A camera crane pans on two taper roller bearings, 60 mm in bore, round a fixed steel post. This part closes the top and holds the upper bearing's inner ring down.

Datum is that ring's upper face, which reaches from 60 to 76 mm diameter. Beyond it are the rollers and the turning outer ring, which must not be touched. The post ends 1 mm below the datum. A shim 58 mm across fills that step and is picked to set the preload when everything is screwed tight. The post has three M8 threads, 16 mm deep, on a 44 mm circle.

Above, the turning fork leaves a hole 84 mm across and 21 mm high. When the boom hits its tilt stop, the ring pushes up with about 12 kN. Thirty a year, one on each crane.

A flat disc does the job, because the shim sets the preload and the cap only has to be pulled down hard. At 74 mm diameter it covers nearly all of the ring's face, stays 1 mm inside its edge, and clears the turning fork by 5 mm all round.

Thickness follows from bending. The 12 kN acts about 11.5 mm outside the screw circle, which gives 138 N m. Between the screw heads some 84 mm of section is left; at 8 mm thick that means about 150 MPa. C45 steel carries it with room to spare, and the cap is turned from bar.

Three countersunk M8 screws take 4 kN each from the ring. Their cones also centre the disc, so it needs no spigot. The countersinks are 4.5 mm deep and leave 3.5 mm of plate below them.

The model, in CadQuery:

```python
"""Pan cap."""

import cadquery as cq

CLEAR = {3: 3.4, 4: 4.5, 5: 5.5, 6: 6.6, 8: 9, 10: 11, 12: 13.5}
PAN_CAP_PCD = 44
PAN_CAP_T = 8

cap = (
    cq.Workplane("XY")
    .circle(37)
    .extrude(PAN_CAP_T)
    .faces(">Z")
    .workplane(origin=(0, 0, PAN_CAP_T))
    .polarArray(PAN_CAP_PCD / 2, 0, 360, 3)
    .cskHole(CLEAR[8], 2 * 1.12 * 8, 90)
)

result = cap
```
